Three tines of a robot-played kalimba are each plucked by a small part on a geared motor's shaft. The motor turns at 90°/s at most, and slower while a tine is being bent. The same tine must sound again within 1 s.

- Shaft: 5 mm across, with two flats 3 mm apart over its last 6 mm.
- The tine's blunt steel edge is about 4 mm long, parallel to the shaft and 11.4 to 11.7 mm from its centre. The part must overlap it by 0.3 to 0.6 mm, then let it go.
- Between notes the tine swings up to 1.5 mm either way and must not be touched.
- The motor can press with 32 N mm when it stalls.
- A worn part must come off the shaft without damage to the motor.
- Dry rooms, 10 to 30 °C.
- Three a year.

A star wheel plucks without ever reversing. With four teeth a note would take 90° of turn, a full second at top speed and more with the slow stretch. Eight teeth need 45°, or 0.5 s plus the slowing. Neighbouring tips are 9.2 mm apart, which leaves the tine room to swing between them.

The wheel measures 24 mm over the teeth, which gives the stated overlap, and 11.5 mm at the roots. Each tooth ends in a blunt land 1 mm wide. At stall a tooth carries 32/12 = 2.7 N, and bending stays below 5 MPa, which MDF bears. So I laser-cut the wheel from 4 mm MDF, outline and bore together. The teeth will wear, but a new wheel costs little.

The bore copies the shaft, with 5.1 mm round and 3.1 mm across the flats. The flats carry the torque, and the 0.1 mm of play takes hot-melt glue, which lets go when warmed.

The model, in CadQuery:

```python
"""Stepper wheel."""

import math

import cadquery as cq

WHEEL_D, WHEEL_ROOT, WHEEL_T, TEETH = 24, 11.5, 4, 8
TOOTH_FLANK, TOOTH_LAND = 14, 1  # radius of the flanks; width of the blunt tip
WHEEL_PLAY = 0.1  # glue gap in the bore
STEP = 360 / TEETH  # one note
SHAFT_D = 5
FLATS = 3


def polar(radius, angle):
    a = math.radians(angle)
    return radius * math.cos(a), radius * math.sin(a)


def star_outline():
    corner_r = math.hypot(WHEEL_D / 2, TOOTH_LAND / 2)
    corner_a = math.degrees(math.atan2(TOOTH_LAND / 2, WHEEL_D / 2))
    star = cq.Workplane("XY").moveTo(*polar(WHEEL_ROOT / 2, -STEP / 2))
    for i in range(TEETH):
        a = i * STEP
        star = (
            star.radiusArc(polar(corner_r, a - corner_a), -TOOTH_FLANK)
            .lineTo(*polar(corner_r, a + corner_a))
            .radiusArc(polar(WHEEL_ROOT / 2, a + STEP / 2), -TOOTH_FLANK)
        )
    return star.close()


# 28BYJ-48 shaft, 5 with two flats
bore = (
    cq.Workplane("XY")
    .circle((SHAFT_D + WHEEL_PLAY) / 2)
    .extrude(WHEEL_T)
    .intersect(
        cq.Workplane("XY").rect(2 * SHAFT_D, FLATS + WHEEL_PLAY).extrude(WHEEL_T)
    )
)

wheel = star_outline().extrude(WHEEL_T).cut(bore)

result = wheel
```
